Outer half of a toy dinosaur's right foot, 60,000 a year, for indoor floors. Millimetres: x forward from the ankle, z up (floor at -0.2), y outward from the seam.

- Inner half: its ankle pin ends at y = 8, and two screw tubes end at y = 8 at (41, 31) and at y = 6 at (-27, 35), each with a 5.6 socket 1 deep. Three 2.6 x 8 tapping screws come through them from the inner side. Along its seam, save at the openings and the nose, runs a tongue 0.9 thick and 1.2 high, 1.05 under the skin.
- Leg: 9.1 bore at (0, 39), ending at y = 26.2. The shin reaches y = 17 and swings 15° each way.
- Gearbox: face at y = 18.5, with 2 mm long pegs, 7.6 across at (-14, 16.8) and 10 at (18.25, 16.8).
- Driven wheel: 34 x 9 at (-14, 16.8). Free wheel: 16 x 9 at (60, 7.8), on a 3 x 24 pin.
- Cover ring: 44.5 outside, 29.8 bore, seated at y = 26.2 round the ankle; three 2.4 x 2.6 pegs on radius 17.8, one at the top.
- Toe cap: slides on from the front to x = 54; cavity 50 wide there, z 3.8 to 30.6.

The ankle takes 100 N on this half.

This half locates the drive, so its seats matter more than its skin. Two bosses rise to y = 18.7 and take the gearbox's pegs with 0.15 mm of play in diameter. Their sockets are 2.5 mm deep, so the pegs never bottom.

It is moulded in ABS with a 2 mm wall, 1.6 mm in the nose. The 8.4 mm ankle pin is moulded on and meets the inner half's pin at y = 8, where a screw joins them through a spigot. At 100 N it sees about 2 MPa in shear. Were the load spread evenly along its free 18 mm, it would also bend with 930 N mm, or 14 MPa at its 8.8 mm root, against about 40 MPa at which ABS yields.

The opening for the shin is 18 mm to this side. The wheel slots leave 1 mm beside the driven wheel and 0.3 mm beside the free one, to let less hair in. A blind 3.1 mm bore holds the free wheel's pin.

In front, a nose 24.85 mm to this side fits the toe cap with 0.15 mm. Round the ankle, a raised pad with a 29 mm hub and three sockets carries the cover ring.

CAD program (CadQuery, mm):

```python
"""Right foot outer. It is drawn with y outward, as in the brief, and mirrored at the end: the finished solid lies at negative y."""

import math
import cadquery as cq

WALL = 2.0
DRAFT, LEAST_DRAFT = 1.0, 0.55
SKIN_DRAFT = 2.5
LINE_W, LINE_DEPTH = 0.8, 0.55  # moulded panel lines
MID = 1.3  # ribs and bosses reach this near to the skin
BELOW = -1.0  # a half body starts this far behind its seam
LIP, LIP_HIGH, LIP_PLAY = 1.05, 1.2, 0.1  # the stepped seam: a tongue, this far under the skin, lies in the other half's rebate
LEG_LENGTH = 87
ANKLE = (0, 39)
FOOT = [(-39, 2, 2, 2), (54, 2, 1, 0.5), (54, 35.5, 1, 9), (43, 41, 6, 9), (29, 46, 5, 6), (-14, 46, 5, 5), (-30, 44, 5, 5), (-38, 32, 5, 4)]
FOOT_HALF, FOOT_FLARE = 25, 0.037
TOE_X = 54
FAR = 45
SCREW = {"d": 2.6, "length": 8, "head": 4.9, "high": 2.16, "pilot": 2.1, "clear": 2.9, "boss": 5.4, "recess": 5.4}
SPIGOT = 1.0
PEG_PLAY = 0.15
STRIDE = 4
ANKLE_RING = (44.5, 29.8, 17.8)
RING_PEG_D = 2.4
RING_PEGS = (90, 210, 330)
ANKLE_PIN_D = 8.4
EAR_Y, EAR_HUB_Y, LEG_GAP = 26.2, 28.4, 18
LEG_OPENING = [(-23.8, 33), (31.5, 33), (32, 44), (31, 66), (-23.8, 66)]
FOOT_LINES = [
    [(17, 0), (18, 11), (26, 17), (37, 35), (43, 45)], [(27, 0), (27.5, 9), (34, 15), (44, 31), (48, 35)],
    [(48.5, 0), (49, 20), (51, 31)],  # ends short of the front edge, so that it leaves no fin there
    [(-26, 43), (-26.5, 14), (-36, 14)], [(-22, 0), (-15, 17)],
]
INSTEP = [(33, 41, 1, 1), (53.6, 32, 1, 1), (53.6, 37.6, 1, 2), (44, 42.2, 5, 2), (33, 45, 1, 1)]  # the ridge that runs to the middle toe
INSTEP_HALF = 10.5
FOOT_DOTS = [(22.5, 8), (-31, 19), (-30.5, 26)]
FOOT_SCREWS = [(41, 31, 8), (-27, 35, 6)]
ANKLE_SCREW = (*ANKLE, 8)
NOSE = [(47, 4.6, 1, 1.5), (80, 4.9, 2, 3), (79, 18, 3, 5), (73, 25.7, 4, 6), (47, 30.5, 1, 1)]  # carries the toe cap
NOSE_HALF = 24.85
NOSE_WALL = 1.6
TOE_LEAN = (-0.1, -0.1)
MODULE = 0.5
STAGES = [(9, 28), (10, 34), (10, 38)]  # from the motor: 40.2 to 1; gears and their centres are precision moulded, to 0.03
WHEEL_D = 34
WHEEL_W = 9
BUSH_BOSS_D = 7.6
RISE = LEG_LENGTH * (1 - math.cos(math.radians(STRIDE)))  # of the feet in the stride
AXLE = (-14, WHEEL_D / 2 - RISE)
SHAFTS = [(AXLE[0] + sum(MODULE * sum(pair) / 2 for pair in STAGES[k:]), AXLE[1]) for k in range(4)]  # motor, two gear pins, axle
SEAT_Y = 18.7
MOTOR_BOSS_D = 10
ROLLER_D, ROLLER_W, ROLLER_PIN = 16, 9, (3, 24)
ROLLER = (60, ROLLER_D / 2 - RISE)


def tan(degrees):
    return math.tan(math.radians(degrees))


def polar(centre, radius, degrees):
    return centre[0] + radius * math.cos(math.radians(degrees)), centre[1] + radius * math.sin(math.radians(degrees))


def xz(point, y=0.0):
    return cq.Vector(point[0], y, point[1])


def moved_in(corners, by):
    """The corners of an anticlockwise outline whose edges are each moved inward."""
    out = []
    for k, corner in enumerate(corners):
        p, a, b = xz(corner), xz(corners[k - 1]), xz(corners[(k + 1) % len(corners)])
        u, v = (p - a).normalized(), (b - p).normalized()
        along = (u + v).normalized()
        turn = u.x * along.z - u.z * along.x
        inward = cq.Vector(-along.z, 0, along.x) * ((by[k - 1] + by[k]) / (2 * u.dot(along)))
        out.append(p + inward + along * ((by[k - 1] - by[k]) / 2 * turn / (turn * turn + 0.12)))
    return out


def pad(corners, high, wall=0.0, lean=(0, 0), about=(0, 0), below=BELOW):
    """A flat-sided body on the +y side, with rounded corners and edges, wall inside its skin. lean: the slope of its face along x and z."""
    top, count, levels = high - wall, len(corners), []
    for rise, share in ((0, 0), (0.6, 0), (0.93, 0), (0.99, 0.45), (1, 1)):
        y = below + (top - below) * rise
        points = moved_in(corners, [wall + y * tan(SKIN_DRAFT) + share * max(c[3] - 0.55 * wall, 0.4) for c in corners])
        levels.append([p + cq.Vector(0, y + rise * (lean[0] * (p.x - about[0]) + lean[1] * (p.z - about[1])), 0) for p in points])

    def arm(i, j):
        """Where the rounding of corner i ends on its way to corner j, at each level."""
        share = min(max(corners[i][2] - 0.3 * wall, 0.6) / (levels[0][j] - levels[0][i]).Length, 0.46)
        return [level[i] + (level[j] - level[i]) * share for level in levels]

    nets = []
    for i in range(count):
        j = (i + 1) % count
        nets += [[arm(i, i - 1), [level[i] for level in levels], arm(i, j)], [arm(i, j), arm(j, i)]]

    steps = [k / 24 for k in range(25)]
    rails = [[cq.Edge.makeBezier(row).positions(steps, mode="parameter") for row in net] for net in nets]
    sections = [
        cq.Wire.assembleEdges([cq.Edge.makeBezier([rail[k] for rail in net]) for net in rails])
        for k in range(len(steps))
    ]
    body = cq.Solid.makeLoft(sections)
    # each face gets a surface of its own, so that clean() keeps the sides apart
    return cq.Solid.makeSolid(cq.Shell.makeShell([face.copy() for face in body.Faces()]))


def polygon(points):
    return cq.Face.makeFromWires(cq.Wire.makePolygon(points, close=True))


def block(x0, x1, y0, y1, z0, z1):
    return cq.Workplane("XY", origin=(x0, y0, z0)).box(x1 - x0, y1 - y0, z1 - z0, centered=False).val()


def turned(at, profile):
    """A round feature about an axis across the robot at (x, z), from a profile of (radius, y)."""
    plane = cq.Plane(origin=(at[0], 0, at[1]), xDir=(0, 0, -1), normal=(1, 0, 0))
    return cq.Workplane(plane).polyline(profile).close().revolve(360, (0, 0, 0), (0, 1, 0)).val()


def post(at, d, y0, y1, draft=0.6):
    """A round post of diameter d at y0, which widens toward y1 by its draft."""
    return turned(at, [(0, y0), (d / 2, y0), (d / 2 + abs(y1 - y0) * tan(draft), y1), (0, y1)])


def taper(corners, y0, y1, draft=DRAFT):
    """An anticlockwise side outline at y0, which narrows toward y1 by its draft (or widens, if that is negative)."""
    near = [xz(c, y0) for c in corners]
    far = [p + cq.Vector(0, y1, 0) for p in moved_in(corners, [abs(y1 - y0) * tan(draft)] * len(corners))]
    sides = [polygon([near[k - 1], near[k], far[k], far[k - 1]]) for k in range(len(corners))]
    return cq.Solid.makeSolid(cq.Shell.makeShell([polygon(near), polygon(far), *sides]))


def rectangle(x0, x1, z0, z1):
    return [(x0, z0), (x1, z0), (x1, z1), (x0, z1)]


def banks(points, width):
    """The two sides of a line of that width through points (x, z)."""
    ways = [(xz(b) - xz(a)).normalized() for a, b in zip(points, points[1:])]
    steps = [
        cq.Vector(-(u + v).z, 0, (u + v).x) * (width / 2 / (1 + u.dot(v)))
        for u, v in zip([ways[0], *ways], [*ways, ways[-1]])
    ]
    return [[(p[0] + step.x * side, p[1] + step.z * side) for p, step in zip(points, steps)] for side in (-1, 1)]


def line(points, y=15):
    """A panel line, straight across the body; it has its width at y, and opens by its draft."""
    right, left = banks(points, LINE_W + 2 * (-3 - y) * tan(LEAST_DRAFT))
    return taper(right + left[::-1], -3, FAR, -LEAST_DRAFT)


def socket(at, d, mouth, depth, floor=None, draft=0):
    """A hole with a lead-in, which opens by its draft; depth is signed. With a floor it runs on, narrower, to core out its boss."""
    r, way, rim = d / 2, math.copysign(1, depth), d / 2 + abs(depth) * tan(draft)
    rest = [(0, mouth + depth)] if floor is None else [(r - 0.3, mouth + depth), (r - 0.3 - abs(floor - mouth - depth) * tan(0.6), floor), (0, floor)]
    return turned(at, [(0, mouth - way * 0.1), (rim + 0.35, mouth - way * 0.1), (rim, mouth + way * 0.3), (r, mouth + depth), *rest])


def dot(at, y0=-3, d=1.6):
    return post(at, d, y0, FAR, 0)


def engraved(skin, marks, depth=LINE_DEPTH):
    """A skin with its panel lines, dots and shallow panels sunk in."""
    return skin(0.0).cut(*marks).clean().fuse(skin(depth)).clean()


def reach(body, at):
    """How far out a body stands at (x, z)."""
    across = cq.Edge.makeLine(xz(at, -5), xz(at, FAR + 5))
    return max(v.Y for v in across.intersect(body).Vertices())


def inside(bodies, features, start=0.2):
    """Ribs and bosses, ended within the wall from y = start on."""
    beyond = block(-300, 300, start, FAR + 5, -50, 300).cut(*bodies)
    return [min(feature.cut(beyond).Solids(), key=lambda s: s.BoundingBox().ymin) for feature in features]


def seam():
    """All that lies behind the seam of a half shell."""
    return block(-300, 300, -FAR, 0, -50, 300)


def lip(hollow, gaps):
    """The rebate along a half shell's seam, that takes the tongue. hollow gives the body that lies so far under the skin."""
    sheet = polygon([xz(p) for p in rectangle(-300, 300, -50, 300)])
    outer, inner = LIP - LIP_PLAY, WALL + 2 * LIP_PLAY
    band = sheet.intersect(hollow(outer)).cut(hollow(inner), *gaps)
    return [cq.Solid.extrudeLinear(face, cq.Vector(0, LIP_HIGH + LIP_PLAY, 0)) for face in band.Faces() if face.Area() > 2]


def screw_boss(place, screw):
    y, r = place[2] - SPIGOT, screw["boss"] / 2
    return turned(place, [(0, y), (r - 0.3, y), (r, y + 0.3), (r + (FAR - y) * tan(0.6), FAR), (0, FAR)])


def pilot(at, screw, mouth, floor):
    r, way = screw["pilot"] / 2, math.copysign(1, floor - mouth)
    return turned(at, [
        (0, mouth - way * 0.1), (r + 0.35, mouth - way * 0.1), (r + 0.03, mouth + way * 0.4),
        (r + 0.03 - abs(floor - mouth) * tan(LEAST_DRAFT), floor), (0, floor),
    ])


def screwed(places, screw, room):
    """Bosses and holes of a half shell, for the screws' threads."""
    return [screw_boss(p, screw) for p in places], [pilot(p, screw, p[2] - SPIGOT, reach(room, p) - 0.4) for p in places]


def foot_skin(wall=0.0):
    return pad(FOOT, FOOT_HALF, wall, (FOOT_FLARE, 0))


def ring_seat(at, ring, y, hub_y, wall=0.0, root=0.5):
    """The round pad on which a ring sits, with the hub that shows through it."""
    outside, hub = ring[0] / 2 + 0.2 - wall, ring[1] / 2 - 0.4 - wall
    return turned(at, [
        (0, root), (outside + (y - wall - root) * tan(DRAFT), root), (outside, y - wall), (hub, y - wall),
        (hub - 0.05, hub_y - wall - 0.6), (hub - 0.7, hub_y - wall), (0, hub_y - wall),
    ])


def ring_sockets(at, ring, y):
    return [socket(polar(at, ring[2], angle), RING_PEG_D + PEG_PLAY, y, -3.5) for angle in RING_PEGS]


def nose_skin(wall=0.0):
    return pad(NOSE, NOSE_HALF, wall, TOE_LEAN, (TOE_X, 5))


def foot_hollow(wall):
    return [foot_skin(wall), nose_skin(wall * NOSE_WALL / WALL), ring_seat(ANKLE, ANKLE_RING, EAR_Y, EAR_HUB_Y, wall, LEG_GAP - 1)]


def wheel_slot(at, half_long, half_wide, grow):
    return taper(rectangle(at[0] - half_long - grow, at[0] + half_long + grow, -3, 9), half_wide + grow, -2, -DRAFT)


def foot_notches(grow=0.0):
    """Openings across the seam, for the leg and the two wheels."""
    opening = taper([(p.x, p.z) for p in moved_in(LEG_OPENING, [-grow] * len(LEG_OPENING))], LEG_GAP + grow, -2, -DRAFT)
    return [opening, wheel_slot(AXLE, 12.8, WHEEL_W / 2 + 1, grow), wheel_slot(ROLLER, ROLLER_D / 2 + 0.8, ROLLER_W / 2 + 0.3, grow)]


def foot_blank():
    roller_end = ROLLER_W / 2 + 0.3
    seats = [post(SHAFTS[0], MOTOR_BOSS_D + 3.2, SEAT_Y, FAR), post(ROLLER, ROLLER_PIN[0] + 3, roller_end, FAR)]
    bore = socket(ROLLER, ROLLER_PIN[0] + 0.1, roller_end, ROLLER_PIN[1] / 2 + 0.2 - roller_end, 19)
    foot = engraved(foot_skin, [*(line(points, 20) for points in FOOT_LINES), *map(dot, FOOT_DOTS)])
    foot = foot.fuse(nose_skin(), pad(INSTEP, INSTEP_HALF), ring_seat(ANKLE, ANKLE_RING, EAR_Y, EAR_HUB_Y, 0, LEG_GAP - 0.5)).clean()
    foot = foot.cut(*foot_hollow(WALL), *foot_notches(), seam()).clean()
    foot = foot.fuse(*inside(foot_hollow(MID), seats)).clean()
    return foot.cut(bore).clean()


def foot_lip():
    return lip(foot_skin, [block(NOSE[0][0] + 1, 100, -5, 5, -5, 60), *foot_notches(0.8)])


def foot_half():
    """The gear lid's two pegs sit in the outer half."""
    bosses, holes = screwed(FOOT_SCREWS, SCREW, foot_skin(WALL))
    root, joint = EAR_HUB_Y - MID, ANKLE_SCREW[2]
    extras = [
        post(ANKLE, ANKLE_PIN_D, joint, root),
        screw_boss(ANKLE_SCREW, SCREW).intersect(block(-10, 10, 0, joint + 1, 0, 60)),
    ]
    bosses.append(post(AXLE, BUSH_BOSS_D + 2.8, SEAT_Y, FAR))
    holes += [
        pilot(ANKLE, SCREW, joint - SPIGOT, root - 1), *ring_sockets(ANKLE, ANKLE_RING, EAR_Y),
        socket(AXLE, BUSH_BOSS_D + 0.15, SEAT_Y, 2.5, 22.3), socket(SHAFTS[0], MOTOR_BOSS_D + 0.15, SEAT_Y, 2.5, 23.5),
    ]
    foot = foot_blank().fuse(*inside(foot_hollow(MID), bosses), *extras).clean()
    foot = foot.cut(*holes).clean()
    return cq.Workplane(obj=foot.cut(*foot_lip()).clean())


shape = foot_half()

result = shape.mirror("XZ")
```
